We need the housing that holds the tilting hand at the end of the forearm. Lengths are from the forearm's end face, widths from its axis.

A 100 mm spigot, 4 mm long, centres it. Eight M8 screws from the forearm's side hold it, four at ±54 and ±40 mm and four at ±40 and ±54 mm, and a 6 mm pin 57 mm from the axis clocks it. The tilt axis crosses at 302 mm. On one side a reducer seats 86 mm out: 110 mm pilot, 136 mm flange, twelve M6 on a 123 mm circle. Opposite, a 47 x 9 mm bearing ends 82 mm out and centres the axis. The hand between them turns ±123°. It reaches 62 mm toward the reducer, 57 mm toward the bearing and 101 mm behind the axis; its flange's rim sweeps at 159 mm.

An 80 mm square motor, 145 mm long, lies across at 122 mm, its face 55 mm out on the reducer's side. It has a 70 mm pilot and four M6 on a 90 mm circle. It drives gears 39, 123 and 87 mm across, at 122, 200 and 302 mm, all 104 to 120 mm out. The middle one turns on a shaft whose 14 mm end is pressed into the housing. Two cables for the hand's own motor run along the bearing's side and in through the bearing's bore.

The load is 60 kg, 300 mm past the tilt axis; torque peaks at 600 Nm. IP65. 300 a year.

This sits at the far end of the arm, so weight counts: A356, sand-cast on its side with one core for the hollow and the fork. At rest the load bends the neck with only 60 × 9.81 × 0.602 = 354 Nm. At the torque's peak it can be 600 × 0.602 / 0.3 = 1204 Nm. Even a ring 130 mm outside and 100 mm inside, which is weaker than the neck, would bear that at 9 MPa, and A356 takes far more.

Two cheeks hold the hand, so neither reducer nor bearing carries it alone. The fork's root lies 117 mm behind the tilt axis, 16 mm clear of the hand's back. Corners beside the root are cut away for the tool flange's rim.

On the reducer's side an oval chamber with 12 mm walls encloses all three gears. It opens at a flat face 122 mm out, where a cover closes it and keeps the grease in. The reducer's pilot bore has 0.24 mm of play, because the bearing opposite centres the axis; two close fits would fight each other.

The motor goes in from the other side, its pinion passing through a 44 mm hole. A 64 mm square window gives access to its plugs.

CAD program (CadQuery, mm):

```python
"""Wrist housing. x runs along the forearm's axis, and the forearm's end face lies at x = 513; the tilt axis is parallel to y at x = 815, with the reducer on the -y side."""

import math
import cadquery as cq

FOREARM_LENGTH = 815
STOCK, DRAFT, LEAD_IN = 3, 1.5, 0.5
PILOT_PLAY = 0.04
PRESS = 0.04
FLOAT = 0.24
COARSE = {3: 0.5, 4: 0.7, 5: 0.8, 6: 1, 8: 1.25, 10: 1.5, 12: 1.75, 16: 2, 20: 2.5}
GLAND = 1.2  # depth for an O-ring of 1.5 cord; like every other it is squeezed a fifth
MARK = (3, 1.5)  # diameter and depth of a zero mark; two face each other across a joint at its zero
PLANES = {"X": ("YZ", 1), "Y": ("XZ", -1), "Z": ("XY", 1)}  # workplane across each axis, and the sense of its normal


def point(axis, u, v, w):
    """A point at height w along an axis; (u, v) are the other two coordinates in their usual order."""
    return {"X": (w, u, v), "Y": (u, w, v), "Z": (u, v, w)}[axis[-1]]


def sign(side):
    return -1 if side[0] == "-" else 1


def polar(r, angle, at=(0, 0)):
    return at[0] + r * math.cos(math.radians(angle)), at[1] + r * math.sin(math.radians(angle))


def bolt_circle(d, count, start=0, at=(0, 0)):
    return [polar(d / 2, start + 360 * k / count, at) for k in range(count)]


def grid(us, vs):
    return [(u, v) for u in us for v in vs]


def seat(side, level, at=(0, 0)):
    """The place of a piece whose z axis stands out of that side."""
    across = (0, 1, 0) if side[-1] == "X" else (1, 0, 0)
    return cq.Location(cq.Plane(point(side, *at, level), across, point(side, 0, 0, sign(side))))


def bends(line):
    """The arcs (centre u, centre v, radius; negative if hollow) that round the inner corners (u, v, radius) of an anticlockwise line."""
    arcs = []
    for a, (u, v, r), b in zip(line, line[1:-1], line[2:]):
        back = cq.Vector(a[0] - u, a[1] - v, 0).normalized()
        on = cq.Vector(b[0] - u, b[1] - v, 0).normalized()
        turn = on.cross(back).z
        centre = cq.Vector(u, v, 0) + (back + on) * (r / abs(turn))
        arcs.append((centre.x, centre.y, math.copysign(r, turn)))
    return arcs


def rounded(corners):
    return bends([corners[-1], *corners, corners[0]])


def mirrored(lower):
    """A rounded outline from the corners of its lower half."""
    return rounded([*lower, *[(u, -v, r) for u, v, r in reversed(lower)]])


def oblong(u0, u1, v0, v1, r):
    return rounded([(u0, v0, r), (u1, v0, r), (u1, v1, r), (u0, v1, r)])


def square(size, r, at=(0, 0)):
    return [(*p, r) for p in bolt_circle((size - 2 * r) * math.sqrt(2), 4, 45, at)]


def trace(outline, inset=0):
    """Start, middle and end of each arc of an outline; tangents join one arc to the next."""
    arcs = [(u, v, math.copysign(max((r - inset) * math.copysign(1, r), 0.2), r)) for u, v, r in outline]
    normals = [
        math.degrees(math.atan2(b[1] - a[1], b[0] - a[0]) - math.acos((a[2] - b[2]) / math.dist(a[:2], b[:2])))
        for a, b in zip(arcs, arcs[1:] + arcs[:1])
    ]
    runs = []
    for k, (u, v, r) in enumerate(arcs):
        sweep = (normals[k] - normals[k - 1]) % 360 - (360 if r < 0 else 0)
        runs.append([polar(r, normals[k - 1] + sweep * t, (u, v)) for t in (0, 0.5, 1)])
    return runs


def wire(axis, outline, level, inset=0):
    """An outline drawn on a workplane: one circle, sharp corners (u, v), or arcs joined by tangents."""
    plane = cq.Workplane(PLANES[axis[-1]][0], origin=point(axis, 0, 0, level))
    if len(outline) == 1:
        u, v, r = outline[0]
        return plane.moveTo(u, v).circle(r - inset)
    if len(outline[0]) == 2:
        return plane.polyline(outline).close()
    (start, middle, end), *others = trace(outline, inset)
    path = plane.moveTo(*start).threePointArc(middle, end)
    for start, middle, end in others:
        path = path.lineTo(*start).threePointArc(middle, end)
    return path.close()


def pad(axis, outline, start, end):
    return wire(axis, outline, start).extrude((end - start) * PLANES[axis[-1]][1])


def peg(axis, at, d, start, end):
    return pad(axis, [(*at, d / 2)], start, end)


def turned(profile):
    """A solid of revolution about z from (radius, height) corners."""
    return cq.Workplane("XZ").polyline(profile).close().revolve(360, (0, 0, 0), (0, 1, 0)).val()


def placed(tool, places):
    return cq.Workplane("XY").newObject([tool.moved(place) for place in places])


def drafted(axis, outline, start, end, parting, edges=(0, 0), draft=DRAFT):
    """A cast body between two heights. It has its outline at the parting and leans in both ways; edges rounds its two ends."""
    levels = [start, parting, end] if start < parting < end else [start, end]
    lean = math.tan(math.radians(draft))
    sections = [wire(axis, outline, w, abs(w - parting) * lean).val() for w in levels]
    body = cq.Workplane(obj=cq.Solid.makeLoft(sections, True))
    for radius, pick in zip(edges, "<>"):
        if radius:
            body = body.faces(pick + axis).edges().fillet(radius)
    return body


def pocket(side, level, outline, depth, above=0):
    out = sign(side)
    return pad(side, outline, level - out * depth, level + out * (above + 0.5))


def faced(side, level, box, above=STOCK):
    u0, u1, v0, v1 = box
    return pocket(side, level, [(u0, v0), (u1, v0), (u1, v1), (u0, v1)], 0, above)


def bored(side, level, at, d, depth, above=0, fit=True):
    r, top = d / 2, above + 0.5
    mouth = [(r + LEAD_IN, top), (r + LEAD_IN, 0), (r, -LEAD_IN)] if fit else [(r, top)]
    return placed(turned([(0, top), *mouth, (r, -depth), (0, -depth)]), [seat(side, level, at)])


def gland(side, level, at, pilot):
    """The recess for an O-ring round a pilot bore."""
    return bored(side, level, at, pilot + 4, GLAND, fit=False)


def drill(d, depth, pilot, deep):
    """A hole with its mouth at z = 0, on a drilled hole of diameter pilot and full depth deep."""
    step = [(pilot / 2, -depth), (pilot / 2, -deep)] if pilot < d else []
    tip = -deep - pilot / 2 * math.tan(math.radians(20))
    return turned([(0, 0.5), (d / 2, 0.5), (d / 2, -depth), *step, (0, tip)])


def tap(d, depth):
    return drill(d, depth, d - COARSE[d], depth + 3 * COARSE[d])


def tapped(side, level, spots, d, depth):
    return placed(tap(d, depth), [seat(side, level, at) for at in spots])


def reamed(side, level, spots, d, depth):
    return placed(drill(d, depth, round(d - 0.3, 1), depth + 1), [seat(side, level, at) for at in spots])


BEND_SERVO_CIRCLE, BEND_SERVO_PILOT = 90, 70
BEND_MODULE = 1.5
BEND_PINION, BEND_IDLER, BEND_GEAR = 24, 80, 56  # teeth


def centre_distance(a, b):
    return BEND_MODULE * (a + b) / 2


WRIST_X = 513
NECK_PILOT = 100
NECK_BOLTS, NECK_DOWEL = grid((-54, 54), (-40, 40)) + grid((-40, 40), (-54, 54)), [(0, 57)]
WRIST = (FOREARM_LENGTH, 0)
IDLER = (FOREARM_LENGTH - centre_distance(BEND_IDLER, BEND_GEAR), 0)
BEND_MOTOR = (IDLER[0] - centre_distance(BEND_PINION, BEND_IDLER), 0)
FORK_ROOT, GEAR_CHEEK, GEAR_FLOOR, GEAR_FACE, CABLE_CHEEK, CABLE_FLOOR, CABLE_FACE = 698, -72, -90, -122, 70, 82, 100
BEND_MOTOR_Y = -55
BEND_SEAT = -86
OVAL_X, OVAL_R = 684, 86
GEAR_CASE = [(OVAL_X, 0, OVAL_R), (*WRIST, OVAL_R)]
GEAR_COVER_SCREWS = [
    *[polar(78.5, a, WRIST) for a in range(-90, 91, 30)],
    *[polar(78.5, a, (OVAL_X, 0)) for a in range(90, 271, 30)],
    (757, 78.5),
    (757, -78.5),
]
GEAR_COVER_DOWELS = [(786, 79.5), polar(79.5, 225, (OVAL_X, 0))]
WRIST_BODY = mirrored([(WRIST_X - 20, -67, 12), (568, -67, 30), (598, -84, 30), (740, -84, 12)])
CABLE_SIDE = [
    *bends([(600, 83), (533, 52, 14), (533, -52, 14), (600, -83, 30), (720, -83, 100), (830, -58)]),
    (*WRIST, 60),
    *bends([(830, 58), (720, 83, 100), (600, 83, 30), (533, 52)]),
]
CABLE_DUCT = [(u, v, max(r - 15, 5)) if r > 15 else (u + 8, v * 0.85, 6) for u, v, r in CABLE_SIDE]
CABLE_COVER_SCREWS = [(542, 0), *grid((612, 706), (-73.5, 73.5)), *[polar(51, a, WRIST) for a in (-75, 0, 75)]]
BEND_CASE_BOLTS = bolt_circle(123, 12, 15)
TRUNNION_BEARING = (30, 47, 9)
LID, LID_Z, LID_SCREWS = (645, 28), 78, grid((-34, 34), (-34, 34))
LID_WINDOW, NECK_SCALLOPS = (64, 16), grid((545,), (-120, 120))
DUCT_CLIP = (775, -30)
HOLDING_LUG = mirrored([(868, -10, 2), (886, -10, 3), (886, -66, 3), (FOREARM_LENGTH + OVAL_R, -66, 3)])  # cast on for the first set-up, then milled off
WRIST_FEATURES = {
    "neck face": faced("-X", WRIST_X, (-84, 72, -70, 70)),
    "neck pilot": bored("-X", WRIST_X, (0, 0), NECK_PILOT, 6),
    "neck screws": tapped("-X", WRIST_X, NECK_BOLTS, 8, 19),
    "neck dowel": reamed("-X", WRIST_X, NECK_DOWEL, 6.02, 9),
    "gear cover face": faced("-Y", GEAR_FACE, (595, 905, -90, 90)),
    "reducer seat": bored("-Y", GEAR_FLOOR, WRIST, 138, BEND_SEAT - GEAR_FLOOR, fit=False),
    "O-ring recess": gland("-Y", BEND_SEAT, WRIST, 110),
    "reducer pilot": bored("-Y", BEND_SEAT + GLAND, WRIST, 110 + FLOAT, 20),
    "idler shaft face": bored("-Y", GEAR_FLOOR, IDLER, 25, 0, STOCK, fit=False),
    "idler shaft seat": reamed("-Y", GEAR_FLOOR, [IDLER], 14, 11),
    "reducer screws": tapped("-Y", BEND_SEAT, [(FOREARM_LENGTH + u, v) for u, v in BEND_CASE_BOLTS], 6, 14),
    "gear cover screws": tapped("-Y", GEAR_FACE, GEAR_COVER_SCREWS, 5, 13),
    "gear cover dowels": reamed("-Y", GEAR_FACE, GEAR_COVER_DOWELS, 5, 6),
    "holding lug": pocket("+Y", CABLE_FACE, oblong(872.6, 906, -78, 78, 9), CABLE_FACE - CABLE_CHEEK + 1, STOCK),
    "cable cover face": faced("+Y", CABLE_FACE, (530, 880, -85, 85)),
    "motor face": pocket("+Y", BEND_MOTOR_Y, square(80, 9, BEND_MOTOR), 0, STOCK),
    "motor pilot": bored("+Y", BEND_MOTOR_Y, BEND_MOTOR, BEND_SERVO_PILOT + PILOT_PLAY, 5),
    "trunnion bearing seat": bored("+Y", CABLE_FLOOR, WRIST, TRUNNION_BEARING[1] - PRESS / 2, TRUNNION_BEARING[2]),
    "cable cover screws": tapped("+Y", CABLE_FACE, CABLE_COVER_SCREWS, 5, 13),
    "clip screw": tapped("+Y", CABLE_FLOOR, [DUCT_CLIP], 4, 8),
    "lid seat": pocket("+Z", LID_Z, square(88, 9, LID), 0, 6),
}
GEAR_CASE_PORTS = [
    (cq.Location((OVAL_X, -104, 0), (0, 1, 0), a) * cq.Location((0, 0, OVAL_R - 0.5)), 8, 15) for a in (-45, -15)
]  # grease outlet and vent
WRIST_SPARE = (seat("+Z", 83.3, (668, -33)), 5, 6)  # for a user's clip
WRIST_MARKS = [(seat("+X", 872.5, (CABLE_CHEEK + 5, 0)), *MARK)]
WRIST_JIG_HOLES = [
    *[(seat("+Y", BEND_MOTOR_Y, at), 6, 14) for at in bolt_circle(BEND_SERVO_CIRCLE, 4, 45, BEND_MOTOR)],
    *[(seat("+Z", LID_Z, (LID[0] + u, LID[1] + v)), 4, 18) for u, v in LID_SCREWS],
    *GEAR_CASE_PORTS,
    WRIST_SPARE,
]


def cast_wrist_housing():
    room = (
        pad("Y", mirrored([(540, -52, 8), (574, -54, 20), (604, -71, 20), (692, -71, 8)]), -68, 55)
        .union(pad("Y", mirrored([(552, -34, 6), (606, -64, 12), (691, -64, 8)]), 50, 95))
        .union(pad("Y", CABLE_DUCT, CABLE_FLOOR, 110))
        .cut(pad("Y", square(78, 8, BEND_MOTOR), -70, BEND_MOTOR_Y + STOCK))
        .union(peg("X", (0, 0), 90, 500, 545))
    )
    body = (
        drafted("Y", WRIST_BODY, -81, 67, GEAR_CHEEK, (8, 8), draft=1)
        .union(drafted("Y", CABLE_SIDE, 40, CABLE_FACE + STOCK, GEAR_CHEEK, draft=1))
        .cut(pad("Z", oblong(FORK_ROOT, 950, GEAR_CHEEK, CABLE_CHEEK, 28), -100, 100))
    )
    for s in (-1, 1):
        relief = [(FORK_ROOT - 10, s * 88), (FORK_ROOT + 5, s * 68), (FORK_ROOT + 5, s * 88)]
        body = body.cut(pad("Y", relief, -36, 36))  # relief for the tool flange
    neck_end = cq.Workplane("XY", origin=(480, 0, 0)).box(WRIST_X - STOCK - 480, 200, 200, centered=(False, True, True))
    scallop = turned([(0, -82), (73, -82), (52, GEAR_CHEEK), (0, GEAR_CHEEK)])
    return (
        body.union(drafted("Y", GEAR_CASE, GEAR_FACE - STOCK, GEAR_CHEEK, GEAR_CHEEK, draft=1))
        .union(drafted("Y", [(*WRIST, 69)], GEAR_CHEEK - 1, GEAR_CHEEK + 6, GEAR_CHEEK - 1))  # keeps the reducer's screw holes blind
        .union(drafted("Y", HOLDING_LUG, CABLE_CHEEK, CABLE_FACE + STOCK, CABLE_CHEEK, draft=1))
        .cut(neck_end)
        .cut(room)
        .cut(drafted("Y", [(u, v, r - 12) for u, v, r in GEAR_CASE], -130, GEAR_FLOOR, -130, (0, 3)))
        .union(drafted("Y", [(*IDLER, 11.5)], GEAR_FLOOR - STOCK, GEAR_FLOOR + 1, GEAR_FLOOR + 1))
        .cut(peg("Y", WRIST, 104, -100, -60))
        .cut(peg("Y", WRIST, 41, 60, 90))
        .cut(peg("Y", BEND_MOTOR, 44, -100, -40))
        .cut(placed(scallop, [seat("+Y", 0, at) for at in NECK_SCALLOPS]))
        .cut(pad("Z", square(*LID_WINDOW, LID), 60, 100))  # window for the motor's plugs
    )


housing = cast_wrist_housing()
for tool in WRIST_FEATURES.values():
    housing = housing.cut(tool)
for place, d, depth in WRIST_JIG_HOLES:
    housing = housing.cut(placed(tap(d, depth), [place]))
for place, d, depth in WRIST_MARKS:
    housing = housing.cut(placed(drill(d, depth, d, depth), [place]))

result = housing
```
